- The robot's tool face: it joins the last gearbox to any gripper.
- Datum: gearbox output face z 0, tool toward +z; the tool's pin lies at 0°.
- Gearbox side: 124 mm disc entering 5 mm; six M10 on 102, first at 15°; 8 mm pin on 102 at 45°. The disc is open in the middle, and its grease must stay in with the tool off.
- A fixed ring, 194 across, ends at z -6.
- The axis is set to zero with a two-pin gauge: one pin enters a 6 mm hole in this part's rim at 270°, z 4, the other a like hole in the fixed wrist housing at 270°, radius 100, z -54.
- Tool side, to ISO 9409-1-125-6-M10: six M10 on 125, first at 30°; 10 H7 pin hole at radius 62.5; 80 H7 pilot; 160 h8 spigot.
- Peak torque 1,500 N m. The load is 180 kg, its centre 300 mm beyond the face, sometimes held out level.
- 60 a year; grippers are changed often.

Two screw circles, 102 and 125, have to share a thin disc, and customers will use the outer threads again and again. That asks for steel: 42CrMo4, turned.

The disc is 190 across and 20 thick above the gearbox face. The 80 mm pilot is 8 deep and stops at a closed web of 12 mm, so with sealant on the joint the grease stays in, tool or no tool. The 160 spigot is also 8 high.

The gearbox screws sink 11 mm, which puts their 10 mm heads below the tool's face and leaves 9 mm under them. At 15° from the tool's threads, their 18 mm counterbores keep about 4.7 mm of wall to them. At 40 kN each they hold 6 x 40 kN x 0.15 x 51 mm = 1,840 N m, over the 1,500 peak. The rim reaches back to z -5, 1 mm short of the fixed ring.

CAD program (FreeCAD, mm):

```python
"""Tool flange. It is blind and lies on sealant, so it closes the reducer's grease space with or without a tool."""

import math
import FreeCAD as App
import Part
from FreeCAD import Vector

LEAD = 0.5  # lead-in chamfer of seats, spigots and shaft ends
SLIDE = 0.02  # the 160 spigot (h8) is drawn this much under size
M10_CLEAR, M10_HEAD = 11, 16
DOWEL_L = 20


def polar(r, angle):
    return r * math.cos(math.radians(angle)), r * math.sin(math.radians(angle))


def circle_of(d, count, start=0):
    return [polar(d / 2, start + 360 * k / count) for k in range(count)]


CARRIER = 124
OUT_BOLTS = circle_of(102, 6, 15)
DOWEL_D, DOWEL = 8, polar(102 / 2, 45)
REGISTER = 5
FLANGE_D = 190
FLANGE_T = 20
TOOL_BOLT_D, TOOL_BOLTS, TOOL_PILOT, TOOL_SPIGOT, TOOL_STEP, TOOL_PIN = 10, circle_of(125, 6, 30), 80, 160, 8, 10  # ISO 9409-1-125-6-M10
TOOL_PIN_X = 62.5
POINT = 0.3  # a drill's point, in diameters


def cleared(x, y, depth, sink):
    """Clearance holes under the heads' face, which is sunk or spot-faced from `sink` above."""
    return [Part.makeCylinder((M10_HEAD + 2) / 2, sink + 1, Vector(x, y, depth)),
            Part.makeCylinder(M10_CLEAR / 2, depth + 2, Vector(x, y, -1))]


def reamed(at, way, d, depth):
    """A blind hole from a face into the piece, along way."""
    hole = Part.makeCylinder(d / 2, depth + 1, at - way, way)
    point = Part.makeCone(d / 2, 0, POINT * d, at + way * depth, way)
    return hole.fuse(point)


def gauge_hole(at, way):
    """There is one on each side of every joint. The axis is at zero when the two-pin mastering gauge goes into both"""
    return reamed(at, way, 6, 10)


FLANGE_GRIP = 9

# The half section of a round piece, with its edges chamfered.
rim = FLANGE_D / 2
spigot = (TOOL_SPIGOT - SLIDE) / 2
pilot = TOOL_PILOT / 2
seat = CARRIER / 2
step = FLANGE_T - TOOL_STEP
TOOL_FLANGE_SECTION = [
    (rim - LEAD, -REGISTER), (rim, -REGISTER + LEAD),
    (rim, step - LEAD), (rim - LEAD, step),
    (spigot, step),
    (spigot, FLANGE_T - LEAD), (spigot - LEAD, FLANGE_T),
    (pilot + LEAD, FLANGE_T), (pilot, FLANGE_T - LEAD),
    (pilot, step), (0, step), (0, 0), (seat, 0),
    (seat, -REGISTER + LEAD), (seat + LEAD, -REGISTER),
]

points = [Vector(r, 0, z) for r, z in TOOL_FLANGE_SECTION]
profile = Part.Face(Part.makePolygon(points + points[:1]))
flange = profile.revolve(Vector(0, 0, 0), Vector(0, 0, 1), 360)

cuts = []
for x, y in OUT_BOLTS:
    cuts += cleared(x, y, FLANGE_GRIP, FLANGE_T - FLANGE_GRIP)
for x, y in TOOL_BOLTS:
    cuts.append(Part.makeCylinder(TOOL_BOLT_D / 2, FLANGE_T + REGISTER + 2, Vector(x, y, -REGISTER - 1)))
cuts.append(reamed(Vector(TOOL_PIN_X, 0, FLANGE_T), Vector(0, 0, -1), TOOL_PIN, 12))
cuts.append(reamed(Vector(DOWEL[0], DOWEL[1], 0), Vector(0, 0, 1), DOWEL_D, DOWEL_L / 2 + 2))
cuts.append(gauge_hole(Vector(0, -FLANGE_D / 2, 4), Vector(0, 1, 0)))

result = flange.cut(cuts)
Part.show(result)
```
